We need the earth contact of a 125 A industrial plug, 20,000 a year. It joins the socket's sleeve to a flexible core of 16 to 50 mm², which an electrician clamps on site and may need to release again.

Measure from the plug's insert face. In front, the sleeve takes a 12 mm pin, 71 mm long, with an eased tip. Behind, the insulating carrier has a 12.4 mm hole, a seat at 3.5 mm and then a 20.4 mm tube. A cover closes it at 53.4 mm, and its 17.4 mm wide socket, 3 mm deep, must keep the contact from turning.

The core arrives through the cover 2.5 mm off the contact's axis, towards the plug's centre. Two M8 screws come from the opposite side, 33 and 45 mm back, and press on a loose plate above the strands. Pushing in and pulling out each load the contact with 80 N.

Pin and terminal are one piece of free-machining brass, so there is no joint between them to carry the fault current. It is turned from bar, then bored, milled and tapped, and nickel plated against corrosion.

The 12 mm pin has 113 mm² of section and a rounded tip that narrows to 8 mm over the last 4 mm. Behind the seat it grows to a 20 mm barrel. The step between them takes the 80 N pull, and the barrel's rear face takes the push.

The conductor bore is 12 mm and 27 mm deep. It follows the core's entry, 2.5 mm off centre, and this helps the screws: the wall on their side is 6.5 mm, or five turns of M8, where a central bore would leave 4 mm. The far wall is 1.5 mm.

Two flats, 17 mm apart over the last 3 mm, fit the cover's socket and keep the screws facing outward.

The model, in OpenSCAD:

```openscad
// Earth pin, drawn along z with its tip up. The plug's insert face is at z = FLOOR (215), not at z = 0.

$fn = 96;

LENGTH = 290;
WALL = 3.5;
EDGE = 0.5;
SHROUD_L = 75;
EARTH_D = 12;
PIN_L = 71;
FLOOR = LENGTH - SHROUD_L;
SEAT = FLOOR - WALL;  // carrier and barrels bear on this plane
TIP_R = 5;
TIP_L = 4;
BARREL_D = 20;
BARREL_END = 162;
FLATS = 17;
FLATS_L = 3;
WIRE_D = 12;  // for 16 to 50 mm2
WIRE_DEPTH = 27;
WIRE_OFFSET = 2.5;  // off centre, so the screws engage five turns
CLAMP_D = 8;
CLAMP_Z = [170, 182];

eps = 0.01;

// A pin and its terminal barrel; the clamping screws enter from +x.
module contact(d, tip) {
    tip_angle = asin(TIP_L / TIP_R);
    steps = 16;

    difference() {
        rotate_extrude()
            polygon(concat(
                [[0, tip], [0, BARREL_END], [BARREL_D / 2, BARREL_END],
                 [BARREL_D / 2, SEAT - EDGE], [BARREL_D / 2 - EDGE, SEAT], [d / 2, SEAT]],
                [for (i = [0:steps])
                    let (a = tip_angle * i / steps)
                    [d / 2 - TIP_R + TIP_R * cos(a), tip - TIP_L + TIP_R * sin(a)]]
            ));

        // Conductor bore and tapped holes
        translate([-WIRE_OFFSET, 0, BARREL_END])
            wire_bore(WIRE_D / 2);
        for (z = CLAMP_Z)
            translate([-WIRE_OFFSET, 0, z])
                rotate([0, 90, 0])
                    cylinder(d = CLAMP_D, h = BARREL_D);
    }
}

module wire_bore(r) {
    rotate_extrude()
        polygon([[0, -eps], [r + EDGE, -eps], [r + EDGE, 0], [r, EDGE],
                 [r, WIRE_DEPTH], [0, WIRE_DEPTH + r * tan(20)]]);
}

difference() {
    contact(EARTH_D, FLOOR + PIN_L);
    for (side = [1, -1])
        translate([0, side * BARREL_D / 2, BARREL_END])
            cube([BARREL_D, BARREL_D - FLATS, 2 * FLATS_L], center = true);
}
```
